Two of these bars, stacked at 15 mm pitch, form the fixed jaw of a bag welder, and each backs one heated band and must press it evenly over a 1,100 mm seam; 40 are needed a year. From the bar's back face and its middle: two posts, 20 mm wide, hold the back at y = ±230; a silicone pad 10 mm wide and 4 mm thick puts its face 44 mm ahead at the ends; an adhesive cover 0.25 mm thick wraps the front edges; insulating end blocks sit at y = ±560; and a light control box hangs on the back, fixed at y = ±80. The closed pair takes 1,500 N, spread evenly, from a moving jaw of the same stiffness that is pushed at y = ±186.

Held near the middle, both jaws bend back at their ends, and the seam would be weak there. For a pair of bars with E x I = 69,000 x 155,000, the mean bend at the ends is 1.34 x (560⁴ / 8 - 560 x 10.7 million) / (69,000 x 155,000) = 0.8 mm.

A deeper bar would only lessen this, so I correct it instead. The floor of the pad's groove is milled along the bending line, 2 mm deep at the ends and 2.8 mm in the middle. The ends touch first, and under the full force the two jaws meet evenly. This one, held further out, bends 0.64 mm and the moving one 0.94 mm, so the closed seam keeps a bow of 0.15 mm.

The section is the same all along, so the bar is sawn from a 6063-T6 extrusion, 42 mm deep and 15 mm high. Its front 20 mm is 14 mm high, which leaves room for the cover between stacked bars.

The back has M6 threads for the posts and M5 threads for the control box. Each end has two M4 threads for its block.

CAD program (build123d, mm):

```python
"""Front jaw bar."""

import itertools
from build123d import *

PITCH = {3: 0.5, 4: 0.7, 5: 0.8, 6: 1, 8: 1.25, 10: 1.5, 12: 1.75}
HEAD_HALF = 240
BAR_W = 20
BAR_Y = HEAD_HALF - BAR_W / 2
JAW_H = 30
JAW_BAR = 42
JAW_HALF = 560
NOSE_L, NOSE_H = 20, 14  # the cover's flanks lie in the rebates of the bar's nose
PAD_STRIP_W, PAD_STRIP_T, PAD_GROOVE = 10, 4, 2
JAW_FORCE, JAW_STIFFNESS, CAMBER_STEP = 1500, 69000 * 155000, 20  # N at 6 bar, and E I of two bars; the groove follows their bending line
BAND_Z = JAW_H / 4
TENSION_SCREWS = (11, 28)
JAW_CYLINDER_Y = 186
BOX_FIX = (80, BAND_Z)
X, Y, Z = Vector(1, 0, 0), Vector(0, 1, 0), Vector(0, 0, 1)
LOW = (Align.CENTER, Align.CENTER, Align.MIN)
SIDES = (-1, 1)


def both(half, about=0):
    return (about - half, about + half)


def grid(x, y, z):
    """All points with these coordinates; each is a number or several."""
    return list(itertools.product(*(v if isinstance(v, (list, tuple)) else [v] for v in (x, y, z))))


def boss(points, way, d, length, start=0, mode=Mode.ADD):
    with Locations(*[Plane(Vector(p) + way * start, z_dir=way) for p in points]):
        Cylinder(d / 2, length, align=LOW, mode=mode)


def drill(points, way, d, depth, start=0):
    boss(points, way, d, depth, start, Mode.SUBTRACT)


def tap(points, way, m, depth):
    """A blind thread, with its core hole three pitches deeper."""
    drill(points, way, m - PITCH[m], depth + 3 * PITCH[m])
    drill(points, way, m, depth)


def prism(shape, way, span, mode=Mode.ADD):
    """Extrudes a sketch along x (drawn in y, z), y (drawn in x, z) or z, from one coordinate to another."""
    plane = Plane.YZ if way == X else Plane.XZ if way == Y else Plane.XY
    extrude(Pos(way * span[0]) * (plane * shape), amount=span[1] - span[0], dir=way, mode=mode)


def jaw_section():
    with BuildSketch() as section:
        with Locations(((JAW_BAR - NOSE_L) / 2, 0)):
            RectangleRounded(JAW_BAR - NOSE_L, JAW_H / 2, 0.4)
        with Locations((JAW_BAR / 2, 0)):
            RectangleRounded(JAW_BAR, NOSE_H, 0.5)
        with Locations((JAW_BAR, 0)):
            Rectangle(2 * PAD_GROOVE, PAD_STRIP_W, mode=Mode.SUBTRACT)
        with Locations((0, -5), (0, 5)):
            Rectangle(2, 1.5, mode=Mode.SUBTRACT)
    return section.sketch


def jaw_bend(y):
    """The mean bending line of the two jaws under an even seam load: the front one leans on the posts, the rear one on its cylinders."""
    y, half = abs(y), JAW_HALF
    props = sum(min(y, prop) ** 2 * (3 * max(y, prop) - min(y, prop)) / 6 for prop in (BAR_Y, JAW_CYLINDER_Y)) / 2
    return JAW_FORCE / (2 * half) / JAW_STIFFNESS * (y ** 2 * (6 * half ** 2 - 4 * half * y + y ** 2) / 24 - half * props)


def pad_floor(out=0):
    """The ends touch first, and under the full force the two jaws meet evenly."""
    return [(JAW_BAR - PAD_GROOVE + out + jaw_bend(y) - jaw_bend(JAW_HALF), y) for y in range(-JAW_HALF, JAW_HALF + 1, CAMBER_STEP)]


def pad_outline():
    back, face = pad_floor(), pad_floor(PAD_STRIP_T)
    with BuildSketch() as shape:
        with BuildLine():
            Spline(*back[::4])
            Spline(*face[::4])
            Line(back[0], face[0])
            Line(back[-1], face[-1])
        make_face()
    return shape.sketch


def jaw_bar():
    prism(jaw_section(), Y, both(JAW_HALF))
    prism(pad_outline(), Z, both(PAD_STRIP_W / 2), Mode.SUBTRACT)
    for side in SIDES:
        tap(grid(TENSION_SCREWS, side * JAW_HALF, 0), -Y * side, 4, 10)


with BuildPart() as bar:
    jaw_bar()
    tap(grid(0, both(BAR_Y), 0), X, 6, 16)
    tap(grid(0, both(BOX_FIX[0]), 0), X, 5, 11)

result = bar.part
```
